Design the rear half of a toy robot's right arm (right as one faces the robot), with its curled hand. x is measured from the robot's middle plane, z from the floor, and the seam with the front half is y = 0, all in mm.

- Screws ST2.2 enter from behind at (53, 101) and (53, 76.5). The front half has spigots there, 3.8 across and 1 high.
- The arm turns about z = 112 on a hub that is 6.2 across from x = 37.3 to 46.3 and ends in an 8 mm washer head. An O-ring 6 x 1.5 at x = 40 must drag at 25 to 45 N mm, so that a forced arm slips.
- The body's shoulder is a ball, radius 10.5, centred at x = 33, with an 11.5 mm hole for the arm.
- A hand guard with a 6 mm stem and a key sits in the seam at x = 63, z = 76.7.
- 100,000 a year; it must survive drops.

The arm is two ABS mouldings that close round everything they hold: hub, O-ring and hand guard. This half has 1.6 mm walls and 1° of draft from the seam, so it leaves a simple mould without slides.

The drag depends on the ring's squeeze. An 8.85 mm groove round the 6.2 mm hub leaves 1.3 mm for the 1.5 mm cord, an eighth less. The groove is 2 mm wide, so the ring has room to spread. It lies in a collar 11.2 mm across, which enters the hole in the shoulder ball. A rib behind the collar gives the washer head a face to hold the arm by.

A round hollow, drawn straight back from the seam and 0.3 mm larger in radius than the shoulder ball, lets the arm turn close to it. Wells 4.7 mm wide take the screw heads, with 1.6 mm of plastic under them. The curled fingers narrow away from the seam, and a shallow groove marks the wrist.

The model, in FreeCAD:

```python
"""Arm rear right."""

import math
import FreeCAD as App
import Part
from FreeCAD import Vector

X, Y = Vector(1, 0, 0), Vector(0, 1, 0)
WALL = 1.6
RIB = 1.3
DRAFT = 1
FINE_DRAFT = 0.6  # on bosses, ribs and bores
SLOPE = math.tan(math.radians(DRAFT))
OVERRUN = 1  # of a half skin past its seam, which is the plane y = 0
PLAY = 0.25  # between mouldings that run on each other
CREASE_W, CREASE_DEPTH = 0.9, 0.35
SPOOL_GROOVE, SPOOL_KEY = WALL + 0.3, 1.2
CLEARANCE = 2.5
WELL_D, WELL_BOSS_D = 4.7, 7
SPIGOT_D, SPIGOT_H = 3.8, 1
SCREW_SEAT = SPIGOT_H + WALL
SHOULDER_X, SHOULDER_Z, SHOULDER_R = 33, 112, 10.5
ARM_ROWS = ((86, 44.5, 62.5, 10, 10), (88, 42.3, 63.8, 11.7, 11.7), (97, 37.7, 64.6, 13, 13), (104, 36.3, 62.8, 12.5, 12.5), (111, 36, 58, 11, 11),
            (116, 36, 52.3, 8.6, 8.6), (119.3, 38, 46, 4.5, 4.5))
FIST_ROWS = ((66, 50.5, 59.5, 6, 6), (69, 46.8, 62.2, 9, 9), (76, 45.8, 62.8, 10, 10), (83, 46.5, 62.3, 9.4, 9.4), (92, 46.5, 61.5, 9, 9))
ARM_FULL, FIST_FULL, WRIST_CREASE_Z = 2.5, 2.9, 90.5
ARM_SCREWS = ((53, 101), (53, 76.5))
FINGERS = ((((60.2, 69), (58.4, 62), (52.8, 60.2)), 4.2, 3.8), (((59.8, 69), (58.3, 62.6), (54.2, 60.7)), 3.3, 7.6))  # arc, thickness, depth
GUARD_X = 63
GUARD_Z = 76.7
GUARD_SIZE = 16.6
STEM_D = 6
HUB_STEP_X = 37.3
HUB_END_X = 46.3
HUB_END_D = 6.2
ARM_COLLAR_D = 11.2
RING_X = 40
RING_GROOVE_D = 8.85
RING_GROOVE_W = 2


def pairwise(items):
    return list(zip(items, items[1:]))


def running(steps):
    """The running totals of the steps, from 0."""
    run = [0]
    for step in steps:
        run.append(run[-1] + step)
    return run


def step_at(run, s):
    """The index of the step that holds s."""
    return min(sum(r <= s for r in run), len(run) - 1) - 1


def flowing(rows, count=300):
    """Close rows on curves that pass through the given ones and never overshoot them."""
    steps = [math.hypot(b[0] - a[0], max(abs(v - u) for u, v in zip(a[1:], b[1:]))) for a, b in pairwise(rows)]
    rates = [[(v - u) / h for u, v in zip(a, b)] for (a, b), h in zip(pairwise(rows), steps)]
    slopes = [rates[0], *([2 * p * q / (p + q) if p * q > 0 else 0 for p, q in zip(a, b)] for a, b in pairwise(rates)), rates[-1]]
    run, out = running(steps), []
    for i in range(count + 1):
        s = run[-1] * i / count
        k = step_at(run, s)
        t, h = (s - run[k]) / steps[k], steps[k]
        out.append([(1 + 2 * t) * (1 - t) ** 2 * a + t * (1 - t) ** 2 * h * p + t * t * (3 - 2 * t) * b + t * t * (t - 1) * h * q
                    for a, b, p, q in zip(rows[k], rows[k + 1], slopes[k], slopes[k + 1])])
    return out


def row_at(rows, place, inset):
    """The row at a place of the surface that lies inset under the skin (over it, if negative)."""
    line, reach = flowing(rows), abs(inset)
    if not inset:
        a, b = next(((a, b) for a, b in pairwise(line) if place <= b[0]), line[-2:])
        return [u + (v - u) * (place - a[0]) / (b[0] - a[0]) for u, v in zip(a, b)]
    near = [(r, math.copysign(math.sqrt(max(reach ** 2 - (r[0] - place) ** 2, 0)), inset)) for r in line if abs(r[0] - place) <= reach + 1e-6]
    pick = min if inset > 0 else max
    return [place, -pick(-r[1] - d for r, d in near), *(pick(r[i] - d for r, d in near) for i in (2, 3, 4))]


def spline(points, first, last):
    """A smooth cubic edge through points at parameters 0, 1, 2..., with the given derivatives at its ends."""
    end = len(points) - 1
    slopes = [first, *((c - a) * 0.5 for a, c in zip(points, points[2:])), last]
    for _ in range(40):
        for i in range(1, end):
            slopes[i] = ((points[i + 1] - points[i - 1]) * 3 - slopes[i - 1] - slopes[i + 1]) * 0.25
    poles = [points[0], points[0] + first * (1 / 3)]
    poles += [points[i] * 2 - points[i + 1] + (slopes[i] * 2 + slopes[i + 1]) * (1 / 3) for i in range(1, end)]
    poles += [points[-1] - last * (1 / 3), points[-1]]
    curve = Part.BSplineCurve()
    curve.buildFromPolesMultsKnots(poles, [4] + [1] * (end - 1) + [4], [float(k) for k in range(end + 1)], False, 3)
    return curve.toShape()


def arch(row, full, start=0.0, lean=0.0, tilt=0.0):
    """Half a section, behind the seam. full: 2 is an ellipse, 4 nearly square."""
    z, x0, x1 = row[:3]
    depth, half = row[4] - start, (x1 - x0) / 2
    fine = []
    for k in range(201):
        c, rise = math.cos(k * math.pi / 200), math.sin(k * math.pi / 200) ** (2 / full) * depth if 0 < k < 200 else 0
        fine.append(Vector((x0 + x1) / 2 + (half - lean * rise) * math.copysign(abs(c) ** (2 / full), c), start + rise, z - tilt * (start + rise)))
    run = running([(b - a).Length for a, b in pairwise(fine)])
    points = [fine[0]]
    for k in range(1, 12):
        s = run[-1] * k / 12
        i = step_at(run, s)
        points.append(fine[i] + (fine[i + 1] - fine[i]) * ((s - run[i]) / (run[i + 1] - run[i])))
    points.append(fine[-1])
    ends = [Vector(-lean, out, -tilt * out).normalize() * (run[-1] / 12) for out in (1, -1)]
    return spline(points, *ends)


def levels(rows, inset, count):
    """Rows at even steps along the surface; a loft through uneven sections would bulge."""
    first, last = rows[0][0], rows[-1][0]
    places = [first + inset + (r[0] - first) * (1 - 2 * inset / (last - first)) for r in flowing(rows)]
    return [row_at(rows, places[round(k * (len(places) - 1) / (count - 1))], inset) for k in range(count)]


def half_skin(rows, full, inset, count):
    """The solid behind the seam, drafted from the seam; it runs OVERRUN past the seam."""
    wires, middle, half = [], (rows[0][0] + rows[-1][0]) / 2, (rows[-1][0] - rows[0][0]) / 2
    for row in levels(rows, inset, count):
        edge = arch(row, full, -OVERRUN, SLOPE, SLOPE * (row[0] - middle) / half)
        base = Part.LineSegment(edge.valueAt(edge.LastParameter), edge.valueAt(edge.FirstParameter)).toShape()
        wires.append(Part.Wire([edge, base]))
    return Part.makeLoft(wires, True, False, False, 8)


def post(start, way, length, d, draft=FINE_DRAFT):
    """A round boss, pin or hole: d across where it starts, widening by the draft on its way."""
    if draft:
        return Part.makeCone(d / 2, d / 2 + length * math.tan(math.radians(draft)), length, Vector(*start), way)
    return Part.makeCylinder(d / 2, length, Vector(*start), way)


def screw_bosses(places):
    """Bosses for the wells; they run from the seam into the wall."""
    return [post((x, -2, z), Y, 45, WELL_BOSS_D) for x, z in places]


def screw_wells(places):
    return [post((x, SCREW_SEAT, z), Y, 45, WELL_D) for x, z in places]


def screw_joints(shell, places):
    """Finishes the bosses of the shell: a socket and the well behind."""
    sockets = [post((x, SPIGOT_H, z), -Y, SPIGOT_H + 0.5, SPIGOT_D + 0.2, 4) for x, z in places]
    shell = shell.cut(sockets + screw_wells(places))
    return shell.cut([post((x, 0, z), Y, SCREW_SEAT + 1, CLEARANCE, 0) for x, z in places])


def spool_key(neck_d, play=0.0):
    """A rib beside the neck, in the seam: the cap can't turn."""
    width, height = RIB + 2 * play, neck_d + 2 * (SPOOL_KEY + play)
    return Part.makeBox(SPOOL_GROOVE + 1, width, height, Vector(GUARD_X - SPOOL_GROOVE - 0.5, -width / 2, GUARD_Z - height / 2))


def pod(d, inset):
    """A round seat for a cap, with its face at the guard."""
    r = d / 2 - inset
    centre, out = Vector(GUARD_X, 0, GUARD_Z), Vector(0, 0.6, 0.8)
    corners = [(0, -inset), (r, -inset - r * SLOPE), (r, -7), (0, -7), (0, -inset)]
    profile = Part.Face(Part.makePolygon([centre + out * u + X * h for u, h in corners]))
    return profile.revolve(centre, X, 360)


def arm_body(inset=0.0):
    socket = post((SHOULDER_X, -2, SHOULDER_Z), Y, 20, 2 * (SHOULDER_R + 0.3 + inset), DRAFT)
    hand = half_skin(FIST_ROWS, FIST_FULL, inset, 13).fuse(pod(GUARD_SIZE - 1.4, inset))
    return half_skin(ARM_ROWS, ARM_FULL, inset, 17).fuse(hand).cut(socket)


def digit(arc, thickness, depth):
    """A curled finger, standing out from the seam."""
    wires = []
    for y, less in ((-1, 0), (depth - 0.8, 0.3), (depth, 1.6)):
        a, b, c = [Vector(x, y, z) for x, z in arc]
        centre = Part.Circle(a, b, c).Center
        u, v, w = [(p - centre).normalize() * ((thickness - less) / 2) for p in (a, b, c)]
        wires.append(Part.Wire([
            Part.Arc(a + u, b + v, c + w).toShape(),
            Part.Arc(c + w, c + Y.cross(w), c - w).toShape(),
            Part.Arc(c - w, b - v, a - u).toShape(),
            Part.Arc(a - u, a + u.cross(Y), a + u).toShape(),
        ]))
    return Part.makeLoft(wires, True, True)


def arm_openings():
    bore = post((HUB_STEP_X - 0.1, 0, SHOULDER_Z), X, HUB_END_X - HUB_STEP_X + 0.3, HUB_END_D + 0.09 + PLAY, -FINE_DRAFT)
    groove = post((RING_X - RING_GROOVE_W / 2, 0, SHOULDER_Z), X, RING_GROOVE_W, RING_GROOVE_D, 0)
    return [bore, groove, post((GUARD_X - 2.5, 0, GUARD_Z), X, 3.5, STEM_D + 0.1, 0), spool_key(STEM_D, 0.05)]


def thrust_rib():
    """A rib that narrows by the draft towards the seam."""
    x0, x1 = SHOULDER_X + SHOULDER_R, HUB_END_X + 0.05
    z0, z1 = SHOULDER_Z - (ARM_COLLAR_D + 3.4) / 2, SHOULDER_Z + (ARM_COLLAR_D + 3.4) / 2
    less = 16 * math.tan(math.radians(FINE_DRAFT))
    return Part.makeWedge(x0 + less, -2, z0 + less, z0, x0, x1 - less, 14, z1 - less, z1, x1)


def arm_shell():
    digits = [digit(*finger) for finger in FINGERS]
    collar = post((HUB_STEP_X + 0.1, 0, SHOULDER_Z), X, SHOULDER_X + SHOULDER_R + 0.7 - HUB_STEP_X, ARM_COLLAR_D, 0)
    behind_seam = Part.makeBox(40, 20, 80, Vector(30, 0, 50))
    shell = arm_body().fuse(digits + [collar]).common(behind_seam)
    shell = shell.cut(arm_body(WALL).cut(screw_bosses(ARM_SCREWS) + [thrust_rib()]))
    crease = Part.makeBox(32, 17, CREASE_W, Vector(36, -1, WRIST_CREASE_Z - CREASE_W / 2))
    shell = shell.cut(crease.cut(half_skin(ARM_ROWS, ARM_FULL, CREASE_DEPTH, 17)))
    shell = shell.cut(arm_openings())
    return screw_joints(shell, ARM_SCREWS).removeSplitter()


result = arm_shell()
Part.show(result)
```
